This cover closes the underside of a small servo, backs up its motor and carries its circuit board. From the centre of the base, in mm: it meets the case above on a 28.6 × 13.8 outline at height 6.1, where a lip 0.5 high and set in 0.5 hangs down; four 1.4 screws with heads 2.5 × 0.8 pull it up at x ±12.4, y ±5.2 and may not stand out below; the motor, 12 across and 10 over its flats in x, ends at height 1.5 at x −6.7, with a rear boss 4.0 across and 0.7 long; the board's underside lies at 7.7 and is held down at x 1.0 and 8.3, y ±5.4; and a rubber boot with a 5.2 × 2.8 neck leaves the +x end, centred at 5.5. The yearly need is 200,000.

The shape is a shallow tray with many small supports, so it is injection moulded in PBT-GF30, parting at its rim. Walls are 0.9 mm and the base 0.7, which leaves 0.1 mm under the motor's rear boss. Hollows for the motor's round sides leave about 0.75 mm of wall.

Corner recesses 0.9 mm deep sink the 0.8 mm screw heads. Inside, each recess is covered by a pad up to 1.45. The pads at the motor's end stand 0.05 mm behind the can and catch it if its fixing lets go.

Four posts of 1.0 × 0.9 mm rise to 7.7 under the board. They are slender for 7 mm of height, so webs tie them to the walls up to 5.5. The rim is stepped to take the lip with 0.05 mm play. The boot's notch, closed by the case above, is 2.5 mm high and squeezes the neck by 0.3.

The part in CadQuery (millimetres):

```python
"""Bottom cover."""

from math import radians, tan
import cadquery as cq

LENGTH = 28.6
WIDTH = 13.8
CORNER_R = 0.4
DRAFT = 0.5
WALL = 0.9
BASE = 0.7
LOWER_SEAM_Z = 6.1
LIP_HEIGHT = 0.5  # the stepped lip locates this cover on the case above
LIP_INSET = 0.5
LIP_PLAY = 0.05
EDGE_BREAK = 0.1
BASE_BLEND_R = 0.2
MIDDLE_WALL, ROOM_CORNER_R, ROOM_BLEND_R = 1.0, 0.4, 0.25
SCREW_X, SCREW_Y = 12.4, 5.2
SCREW_CLEAR_D = 1.6
POST_R = 1.6
RECESS, RECESS_DEPTH = 3.4, 0.9
FAST_MODULE, LAST_MODULE = 0.3, 0.4
MOTOR_PINION_TEETH, FIRST_WHEEL_TEETH = 7, 35
THIRD_PINION_TEETH, OUTPUT_WHEEL_TEETH = 10, 27
OUTPUT_X = 7.0
MIDDLE_X = OUTPUT_X - LAST_MODULE * (THIRD_PINION_TEETH + OUTPUT_WHEEL_TEETH) / 2
MOTOR_X = MIDDLE_X - FAST_MODULE * (MOTOR_PINION_TEETH + FIRST_WHEEL_TEETH) / 2  # the motor's axis, two gear centre distances from the output's
DECK_UNDER_Z = 16.5
MOTOR_D = 12
MOTOR_FLATS = 10
MOTOR_LENGTH = 15
POCKET_PLAY = 0.05
MOTOR_BACK_Z = DECK_UNDER_Z - MOTOR_LENGTH
PAD_Z = MOTOR_BACK_Z - POCKET_PLAY  # the bottom cover's corner pads stand behind the motor
POT_RIB_PITCH = 2.6
BOARD_Z = 7.7
LEDGE_X = (1.0, OUTPUT_X + POT_RIB_PITCH / 2)
BOARD_POST = (1.0, 0.9)
BOOT_Z = 5.5
BOOT_GROOVE = (5.2, 2.8)
BOOT_SQUEEZE = 0.3  # the closed case squeezes the boot's neck; the boot is bonded to the lead over its whole length
GROOVE_CORNER_R = 0.5
SCREW_PLACES = [(sx * SCREW_X, sy * SCREW_Y) for sx in (-1, 1) for sy in (-1, 1)]


def level(z):
    return cq.Workplane("XY", origin=(0, 0, z))


def lean(height, angle=DRAFT):
    return height * tan(radians(angle))


def drafted(outline, wide_z, narrow_z):
    """The outline drawn from one height to another, narrowing by the mould's draft."""
    return level(wide_z).placeSketch(outline).extrude(narrow_z - wide_z, taper=DRAFT)


def room_outline(inset, post_r=POST_R):
    """The inside of the case, seen from above, less the four screw posts."""
    x0, y0 = LENGTH / 2 - inset, WIDTH / 2 - inset
    x1, y1 = SCREW_X - post_r, SCREW_Y - post_r
    points = [
        (x0, -y1), (x0, y1), (x1, y1), (x1, y0), (-x1, y0), (-x1, y1),
        (-x0, y1), (-x0, -y1), (-x1, -y1), (-x1, -y0), (x1, -y0), (x1, -y1),
    ]
    post_corners = cq.selectors.BoxSelector((-x1 - 0.01, -y1 - 0.01, -1), (x1 + 0.01, y1 + 0.01, 1))
    return (
        cq.Sketch()
        .polygon(points + points[:1])
        .vertices(">X or <X or >Y or <Y")
        .fillet(ROOM_CORNER_R)
        .reset()
        .vertices(post_corners)
        .fillet(post_r)
        .reset()
    )


def case_outline():
    return cq.Sketch().rect(LENGTH, WIDTH).vertices().fillet(CORNER_R).reset()


def lip_outline(play=0):
    return (
        cq.Sketch()
        .rect(LENGTH - 2 * (LIP_INSET - play), WIDTH - 2 * (LIP_INSET - play))
        .vertices()
        .fillet(2 * CORNER_R + play)
        .reset()
    )


def boot_notch():
    return (
        cq.Workplane("YZ", origin=(SCREW_X, 0, BOOT_Z))
        .rect(BOOT_GROOVE[0], BOOT_GROOVE[1] - BOOT_SQUEEZE)
        .extrude(2 * POST_R)
        .edges("|X")
        .fillet(GROOVE_CORNER_R)
    )


def motor_pocket(wide_z, narrow_z, play):
    """The room for a can with two flats, with that play at its narrow end."""
    grown = 2 * (play + lean(abs(narrow_z - wide_z)))
    can = cq.Sketch().push([(MOTOR_X, 0)]).circle((MOTOR_D + grown) / 2)
    flats = cq.Sketch().push([(MOTOR_X, 0)]).rect(MOTOR_FLATS + grown, WIDTH)
    return drafted(can, wide_z, narrow_z).intersect(drafted(flats, wide_z, narrow_z))


def screw_holes(wide_z, narrow_z):
    """The four clearance holes, from one face to their narrow end."""
    wide_d = SCREW_CLEAR_D + 2 * lean(abs(narrow_z - wide_z))
    return drafted(cq.Sketch().push(SCREW_PLACES).circle(wide_d / 2), wide_z, narrow_z)


post_y = WIDTH / 2 - MIDDLE_WALL - POCKET_PLAY - BOARD_POST[1] / 2
cover = drafted(case_outline(), LOWER_SEAM_Z, 0).faces("<Z").edges().fillet(BASE_BLEND_R)
recesses = (
    cq.Workplane("XY")
    .rarray(LENGTH, WIDTH, 2, 2)
    .rect(2 * RECESS, 2 * RECESS)
    .extrude(RECESS_DEPTH)
    .edges("|Z")
    .fillet(POST_R)
)
cover = cover.cut(recesses)

# Room, with a pad in each corner and hollows for the motor
room = drafted(room_outline(WALL), LOWER_SEAM_Z, PAD_Z)
room_floor = (
    drafted(room_outline(WALL + lean(LOWER_SEAM_Z - PAD_Z), POST_R + WALL), PAD_Z, BASE)
    .faces("<Z")
    .edges()
    .fillet(ROOM_BLEND_R)
)
cover = cover.cut(room).cut(room_floor).cut(motor_pocket(LOWER_SEAM_Z, PAD_Z, 2 * POCKET_PLAY))
cover = cover.cut(level(LOWER_SEAM_Z).placeSketch(lip_outline(LIP_PLAY)).extrude(-LIP_HEIGHT))

# Posts under the board, each tied to its wall by a web
posts = cq.Sketch().push([(x, side * post_y) for x in LEDGE_X for side in (-1, 1)]).rect(*BOARD_POST)
webs = (
    cq.Sketch()
    .push([(x, side * (post_y + BOARD_POST[1] / 2)) for x in LEDGE_X for side in (-1, 1)])
    .rect(*BOARD_POST)
)
cover = cover.union(drafted(posts, BASE, BOARD_Z))
cover = cover.union(drafted(webs, BASE, LOWER_SEAM_Z - LIP_HEIGHT - EDGE_BREAK))
cover = cover.cut(screw_holes(LOWER_SEAM_Z, RECESS_DEPTH)).cut(boot_notch())

result = cover
```
